The rim carries a small pneumatic tyre on a driven axle of an indoor rover. Two are needed a year. Measure from the axle's shoulder, outward positive, in mm.

- Axle: shoulder 16 across at 0, then a 9.9 square with corners rounded to 2.5, 9.5 long, with an M6 thread in its end. An 18 mm washer goes under the screw.
- Tyre: seat 84 across from -12 to 11. Its outer side needs support up to 96 across.
- A clamp ring closes the inner side at -12. It has a spigot 69.9 across and 2 long, and six M3 screws on a 77 circle.
- The tube's valve, 6 thick, leaves the seat at -6 and bends outward 25.5 from the axle's centre line. Its 8 mm cap must be reached from outside.
- Load 143 N; stall torque 9.6 N m.
- The tyre must be changeable with hand tools.

A tyre this small is hard to lever over a fixed flange, so the rim has only the outer one, 3 thick, and the inner side stays open for the clamp ring. It is turned from a slice of 6061 bar; the square, windows and threads follow on the mill.

The web is 10 thick and the axle's square only 9.5 long, so the washer clamps the web against the shoulder. The 10 mm square socket carries the 9.6 N m without a key.

Between the 70 bore and the 84 seat lies a 7 mm wall, which takes the ring's M3 threads, 11 deep. Six 18 mm windows on a 51 circle lighten the web. One of them lines up with an 8 mm notch in the wall, so the bent valve comes through to the outside. The outer face is dished by 4.

The part in build123d (millimetres):

```python
"""Rim. Its outer face lies on z = 0, with outward along +z; the axle's shoulder is at z = -14."""

import math
from build123d import *

PITCH = {2: 0.4, 2.5: 0.45, 3: 0.5, 4: 0.7, 6: 1.0}
CORE = {2: 1.6, 2.5: 2.05, 3: 2.5, 4: 3.3, 6: 5.0}  # tap drills
LEAD_IN = 0.5
DRIVE_AF = 10
DRIVE_R = 2.5
RIM_D, RIM_SEAT_D, RIM_W, RIM_FLANGE, RIM_EDGE = 96, 84, 26, 3, 1
RIM_DISH_D, RIM_DISH_H, RIM_DISH_EDGE, RIM_LEDGE_D, RIM_WEB, RIM_BORE = 80, 4, 2, 74, 10, 70
RIM_HOLES, RIM_HOLE_D, RIM_HOLE_PCD, RIM_CLOCK = 6, 18, 51, 30
RING_PCD = 77
RING_THREAD = 11
VALVE_ANGLE = 150
NOTCH_W, NOTCH_L, NOTCH_H = 8, 12, 10  # the valve's way through the rim
HIGH = (Align.CENTER, Align.CENTER, Align.MAX)


def ring(pcd, count, start=0):
    return [polar(pcd / 2, start + 360 * k / count) for k in range(count)]


def polar(r, angle):
    return (r * math.cos(math.radians(angle)), r * math.sin(math.radians(angle)))


def facing(origin, z, x=None):
    return Plane(origin, x_dir=x, z_dir=z).location


def drilled(d, depth):
    """A blind hole with the drill's point, at the current locations."""
    Cylinder(d / 2, depth, align=HIGH, mode=Mode.SUBTRACT)
    with Locations((0, 0, -depth)):
        Cone(0, d / 2, 0.3 * d, align=HIGH, mode=Mode.SUBTRACT)


def tap_drill_depth(m, depth):
    return depth + 3 * PITCH[m]


def tapped(m, depth):
    """A blind thread and its tap drill, at the current locations."""
    Cylinder(m / 2, depth, align=HIGH, mode=Mode.SUBTRACT)
    drilled(CORE[m], tap_drill_depth(m, depth))


def half_section(*points):
    """The section of a round piece as (radius, z)."""
    with BuildSketch(Plane.XZ) as section:
        with BuildLine():
            Polyline(*points, close=True)
        make_face()
    return section.sketch


def valve_notch():
    with BuildSketch() as notch:
        with PolarLocations((RIM_BORE + RIM_SEAT_D) / 4, 1, VALVE_ANGLE):
            SlotCenterToCenter(NOTCH_L, NOTCH_W)
    return notch.sketch


RING_SCREWS = ring(RING_PCD, RIM_HOLES, RIM_CLOCK + 30)

rim_r, seat, bore, dish, ledge = RIM_D / 2, RIM_SEAT_D / 2, RIM_BORE / 2, RIM_DISH_D / 2, RIM_LEDGE_D / 2
web = -RIM_DISH_H - RIM_WEB
with BuildPart() as rim:
    revolve(half_section((0, web), (bore, web), (bore, LEAD_IN - RIM_W), (bore + LEAD_IN, -RIM_W), (seat - RIM_EDGE, -RIM_W), (seat, RIM_EDGE - RIM_W),
                         (seat, -RIM_FLANGE), (rim_r, -RIM_FLANGE), (rim_r, -RIM_EDGE), (rim_r - RIM_EDGE, 0), (dish + RIM_DISH_EDGE, 0), (dish, -RIM_DISH_EDGE),
                         (ledge, -RIM_DISH_EDGE), (ledge - RIM_DISH_EDGE, -RIM_DISH_H), (0, -RIM_DISH_H)), Axis.Z)
    with Locations(*ring(RIM_HOLE_PCD, RIM_HOLES, RIM_CLOCK)):
        Hole(RIM_HOLE_D / 2)
    with BuildSketch():  # square drive
        RectangleRounded(DRIVE_AF, DRIVE_AF, DRIVE_R)
    extrude(amount=-RIM_W, mode=Mode.SUBTRACT)
    with BuildSketch(Plane.XY.offset(-RIM_W)):
        add(valve_notch())
    extrude(amount=NOTCH_H, mode=Mode.SUBTRACT)
    with Locations(*[facing((x, y, -RIM_W), (0, 0, -1)) for x, y in RING_SCREWS]):
        tapped(3, RING_THREAD)

result = rim.part
```
